- Holder for the light barrier that finds a turntable's home position. One per robot, 120 a year.
- Datum: the turning axis, the top of the carriage plate, and a radial line through the sensor.
- The carriage plate has two M3 threads at 104 mm along that line, 15 and 24 mm to the right of it, seen from the axis.
- The sensor is 7 mm thick and must lie centred on the line, its slot open toward the axis. Its back is at 108 mm radius, and the slot's middle 25.25 mm above the plate.
- It is held by two M3 x 10 screws, at 104.8 mm radius, 15.75 and 34.75 mm above the plate. They pass through the sensor from its free side.
- A flag 1.5 mm thick runs through the 5 mm slot.
- The sensor weighs 4 g. The carriage rises and sinks 46 mm at 125 mm/s, in cleanroom air.

The sensor stands upright beside a horizontal seat, so an angle with one fold is enough. It is laser-cut from 3 mm stainless 304 and folded, then drilled and tapped in a jig. Stainless steel needs no coating that could flake in clean air.

The upright's face lies 3.5 mm beside the radial line, half the sensor's thickness, which puts the slot on that line. It is 14 mm wide and rises to 40 mm, 5.5 mm above the upper screw's middle.

The M3 x 10 screws have 3 mm left after the sensor. The sheet's thickness gives exactly that length of thread, so no nuts are needed behind it.

The foot points away from the sensor, and both its screws can be reached from above. The nearer one stands 15 mm from the line; its head ends almost 3 mm short of the bend. Weight and motion load the bracket very little.

The part in OpenSCAD (millimetres):

```openscad
// Turn sensor bracket.

$fn = 96;

M3 = 3;
M3_CLEARANCE = 3.4;
SHEET_T = 1.5;
TURN_BEARING_WIDTH = 22;
TURN_FLANGE_UP = 4;
BRACKET_T = 3;
BRACKET_W = 14;
FORK = [13.4, 22.2, 7];
FORK_HOLES = [[-9.5, 3.2], [9.5, 3.2]];
TURN_FORK_R = 108;
TURN_FORK_UP = TURN_BEARING_WIDTH + TURN_FLANGE_UP - SHEET_T / 2;
TURN_BRACKET_SCREWS = [for (y = [-15, -24]) [TURN_FORK_R - 4, y]];

face = -FORK[2] / 2;
eps = 0.01;

function arc(centre, r, from, to, steps = 24) =
    [for (k = [0 : steps])
        let (a = from + (to - from) * k / steps)
        centre + r * [cos(a), sin(a)]];

// A hole down from z = 0, open at both ends.
module drill(d, depth) {
    translate([0, 0, -depth - eps])
        cylinder(d = d, h = depth + 2 * eps);
}

// The section of a bent sheet; bend is the inside radius.
module folded(start, corner, end, thickness, bend) {
    centre = [corner - bend - thickness, bend + thickness];
    polygon(concat(
        [[start, 0]],
        arc(centre, bend + thickness, -90, 0),
        [[corner, end], [corner - thickness, end]],
        arc(centre, bend, 0, -90),
        [[start, thickness]]
    ));
}

// On its bracket, with the slot toward the turntable's axis.
module turn_fork_place() {
    translate([TURN_FORK_R, face, TURN_FORK_UP])
        rotate([-90, 0, 0])
            rotate([0, 0, 90])
                children();
}

module bracket() {
    difference() {
        translate([TURN_BRACKET_SCREWS[0][0], 0, 0])
            rotate([90, 0, 90])
                linear_extrude(BRACKET_W, center = true)
                    folded(-30, face, TURN_FORK_UP + 15, BRACKET_T, BRACKET_T);

        for (p = TURN_BRACKET_SCREWS)
            translate(p)
                rotate([180, 0, 0])
                    drill(M3_CLEARANCE, BRACKET_T);

        turn_fork_place()
            for (p = FORK_HOLES)
                translate(p)
                    drill(M3, BRACKET_T);
    }
}

bracket();
```
